- Job: hold the fixed axle of a hub motor in the underside of a suspension arm.
- Axle: 15 mm across, with two flats 13 mm apart, each 7.5 mm wide. It lies in a groove in the arm and stands 0.2 mm proud of the arm's face.
- Arm face: 38 mm along the axle; across it, flat to about 21 mm on each side and rounded off beyond. It has four M6 threads at ±14 mm across and ±10 mm along, from the axle's line and the arm's middle.
- Loads: 12 N m of motor torque, either way; up to 700 N on the wheel, 49 mm outboard of the arm's middle. The axle must neither turn nor rock.
- It comes off when a motor is changed.
- 400 a year; splashed from damp floors.

Since the axle stands 0.2 mm proud, a flat plate presses on it and not on the arm, and needs no machined step.

Torque tries to lift the flat's edge with 12/0.0075 = 1,600 N. Four M6 screws at 4 N m pull about 3.3 kN each, 13 kN in all, which also covers the rocking from the wheel. But they bend the plate over the flat, with a lever of 14 − 3.7 = 10.3 mm. Two screws give 2 × 3,300 × 10.3 = 68 N m, against a section of 38 × 6²/6 = 228 mm³: about 300 MPa. Mild steel would yield, so the plate is 6 mm S355, and the screws must be set with a torque wrench.

At 52 × 38 mm it covers the whole flat face. Laser cutting gives outline and 6.6 mm holes in one step; tumbling and zinc follow.

The model, in build123d:

```python
"""Axle clamp."""

from build123d import *

CORNERS = [(1, 1), (1, -1), (-1, 1), (-1, -1)]
CLEAR = {3: 3.4, 4: 4.5, 5: 5.5, 6: 6.6, 8: 9}  # clearance holes, ISO 273 medium


def square(x, y, about=(0, 0)):
    """Four points, x and y to each side of a centre."""
    return [(about[0] + i * x, about[1] + j * y) for i, j in CORNERS]


ARM_W = 38
ARM_PAD = 26
CLAMP_T = 6
CLAMP_SCREWS = square(14, 10)


def drill_through(holes, plane=Plane.XY):
    """Cuts holes, given as {diameter: points}, through the part that is being built."""
    for d, points in holes.items():
        if points:
            with Locations(*[plane.location * Pos(*point) for point in points]):
                Hole(d / 2)


with BuildPart() as clamp:
    with BuildSketch():
        RectangleRounded(2 * ARM_PAD, ARM_W, 3)
    extrude(amount=CLAMP_T)
    drill_through({CLEAR[6]: CLAMP_SCREWS})

result = clamp.part
```
